- Roof beam of a machine housing, indoors, spanning between its two side walls.
- The top beams of the walls are 80 high. Their inner faces stand 4440 apart, and the new beam is welded between them, flush on top.
- Roof sheets of 4 mm steel, 1337 wide, meet over the beam. Each has M5 screws 20 from the seam, at mid-span and 1920 either side of it.
- Load: the sheets, and one fitter with tools, 1.5 kN at mid-span.
- 72 a year.

Sheet and beam weigh about 0.53 kN/m. Over 4.44 m that bends the beam with 1.3 kN m, and the fitter adds 1.5 × 4.44 / 4 = 1.7 kN m.

An 80 x 80 x 5 box has a modulus of about 30,000 mm³ at the mid-span screw holes, so the stress is near 100 MPa, well inside S235. The sag is about 20 mm with the fitter in the middle, acceptable for a roof that is rarely walked on. The same 80 height also makes the weld to the wall beams simple and the top flush.

The beam is sawn square to 4440. Six M5 threads go into the top wall, in pairs 40 apart, so both sheets at a seam share one beam. The 5 mm wall gives each about one diameter of thread, enough to hold a sheet down.

The model, in build123d:

```python
"""Raised cross beam."""

from functools import cache
from build123d import *

FRAME = 80
FRAME_WALL = 5
EDGE = 20
RAISED_Y = 2300
RAISED_CROSS_L = 2 * (RAISED_Y - FRAME)
Z = Vector(0, 0, 1)
BASE = (Align.CENTER, Align.CENTER, Align.MIN)
CUT = Mode.SUBTRACT


def row(count, pitch, middle=0):
    return [middle + (k - (count - 1) / 2) * pitch for k in range(count)]


def rounds(d, starts, way, length, mode=Mode.ADD):
    """Cylinders that run from each start along way."""
    with Locations(*(Plane(start, z_dir=way) for start in starts)):
        Cylinder(d / 2, length, align=BASE, mode=mode)


def tube(length, width, height, wall, holes=(), edge_break=0):
    """Box section along x from 0, with corners of twice the wall. holes: (d, points on a face, the way in), through one wall; edge_break: a chamfer round both ends."""
    with BuildPart() as part:
        with BuildSketch(Plane.YZ):
            RectangleRounded(width, height, 2 * wall)
            RectangleRounded(width - 2 * wall, height - 2 * wall, wall, mode=CUT)
        extrude(amount=length)
        if edge_break:
            chamfer(part.edges().filter_by(Plane.YZ), edge_break)
        for d, points, way in holes:
            rounds(d, points, way, wall, CUT)
    return part.part


def roof_holes(width, length):
    return [(x, y) for x in row(2, width - 2 * EDGE) for y in row(3, length / 2 - 300)]


def frame_tube(length, holes=(), edge_break=0):
    """holes: (d, [(along, across)]) in the face that looks along +z."""
    return tube(length, FRAME, FRAME, FRAME_WALL, [(d, [(x, y, FRAME / 2) for x, y in points], -Z) for d, points in holes], edge_break)


def cross_beam(length):
    return frame_tube(length, [(5, [(length / 2 + y, x) for x, y in roof_holes(4 * EDGE, length)])])


@cache
def make_raised_cross_beam():
    return cross_beam(RAISED_CROSS_L)


result = make_raised_cross_beam()
```
